A belt along a robot's forearm drives one side of the wrist through this pulley. Distances run along its shaft from the face of the first bearing.
- Shaft: 8 mm, with a flat 3.6 from the axis, which runs from 0 to the shaft's end at 15.5. The shaft is pushed in last, through the bearings and the pulley.
- Bearings of 8 × 12 × 3.5 end at 0 and begin again at 12. Their inner rings reach 9.3 across, and their outer rings begin at 10.9. The pulley sets the distance between the inner rings.
- Belt: type 3GT, 6 wide, middle plane at 5, working pull 120 N. A 22-tooth pulley drives it, and the speed must be halved.
- Another pulley, turning separately, ends at 0, and its belt at -0.5. A fixed wall begins at 12.
- Torque: 1.2 N m.
- The wrist's cover leaves a radius of 28.
- Needed: 100 a year.

Half the speed of 22 teeth means 44, with a pitch radius of 21.0. The belt then pulls 1.2 / 0.021 = 57 N, less than half of its rating, and the 44.6 flanges stay well inside the cover.

The hub is 9.8 across at both ends. That bears on the inner rings and stays off the outer ones, so the pulley also spaces the bearings. A 14 mm step supports the hub, and stops 1.2 mm short of the fixed wall. The flange on the other side runs 0.5 mm from the neighbouring pulley.

The bore is 8.2 with a matching flat, which leaves 0.1 mm all round for epoxy. The bearings shut both ends of the bore, so thin epoxy is wicked in from the shaft's end, along the flat and under the second bearing. The torque puts 300 N on some 300 mm² of bond, or 1 MPa.

It is sintered in PA12 on its axis, so that all teeth are alike. The disc is solid. Sintering can miss by some 0.2 mm, so a tight bore is eased by hand. The hub is drawn at just 12, and can come out at 11.8, which is too short to space the bearings. It must be drawn 12.2 long, with the extra at the second bearing, and rubbed down there to 12.

The part in build123d (millimetres):

```python
"""Wrist spindle pulley. The face of the first bearing, 0 in the brief, is at z = 24 here."""

import math
from collections import namedtuple
from build123d import *

PLAY = 0.3
SMALL_LEAD_IN = 0.3
Belt = namedtuple("Belt", "name pitch width land back groove depth")  # land and back from the pitch line; radius and depth of a pulley's groove
GT2, GT3 = Belt("GT2", 2, 6, 0.254, 0.376, 0.6, 0.78), Belt("3GT", 3, 6, 0.381, 0.889, 1.1, 1.15)  # for the wrist: along the upper arm, and along the forearm
PULLEY_FACE = GT2.width + 1
WRIST_TEETH = 44
NEAR_BELT = 29
SPINDLE_D = 8
SPINDLE_FLAT = 3.6
NEAR_SEAT = 36
CUT = Mode.SUBTRACT
MIDDLE = [(0, 0)]


def boss(d, low, high, at=MIDDLE, mode=Mode.ADD):
    with Locations(*[(x, y, (low + high) / 2) for x, y in at]):
        Cylinder(d / 2, abs(high - low), mode=mode)


def prism(sketch, low, high, mode=Mode.ADD):
    extrude(sketch.moved(Location((0, 0, low))), amount=high - low, dir=(0, 0, 1), mode=mode)


def flatted(d, flat):
    """The section of a shaft with a flat toward +x."""
    with BuildSketch() as section:
        Circle(d / 2)
        with Locations((flat + d / 2, 0)):
            Rectangle(d, d, mode=CUT)
    return section.sketch


def flatted_bore(d, flat, floor, mouth, section=flatted, gap=PLAY / 3):
    """Slips on a shaft of that section, with a lead-in at its mouth."""
    inside, flared = (section(d + 2 * more, flat + more) for more in (gap, gap + SMALL_LEAD_IN))
    prism(inside, *sorted((floor, mouth)), CUT)
    loft([inside.moved(Location((0, 0, mouth - math.copysign(SMALL_LEAD_IN, mouth - floor)))), flared.moved(Location((0, 0, mouth)))], mode=CUT)


def pitch_radius(teeth, belt=GT2):
    return teeth * belt.pitch / (2 * math.pi)


def toothed_rim(teeth, plane, belt=GT2):
    """The teeth of a pulley, a millimetre wider than its belt."""
    tip, half = pitch_radius(teeth, belt) - belt.land, (belt.width + 1) / 2
    with BuildSketch() as rim:
        Circle(tip)
        with PolarLocations(tip - belt.depth + belt.groove, teeth):
            Circle(belt.groove, mode=CUT)
    prism(rim.sketch, plane - half, plane + half)


def flange(teeth, plane, side, belt=GT2):
    face = plane + side * (belt.width + 1) / 2
    boss(2 * (pitch_radius(teeth, belt) + 1.3), face, face + side)


teeth = WRIST_TEETH
plane = NEAR_BELT
side = 1
end = NEAR_SEAT
flanges = (-1, 1)

face = plane - side * (PULLEY_FACE / 2 + 1.5)
with BuildPart() as pulley:
    boss(9.8, face, end)
    boss(14, plane, end - side * 1.2)
    for edge in flanges:
        flange(teeth, plane, edge, GT3)
    toothed_rim(teeth, plane, GT3)
    flatted_bore(SPINDLE_D, SPINDLE_FLAT, end, face)

result = pulley.part
```
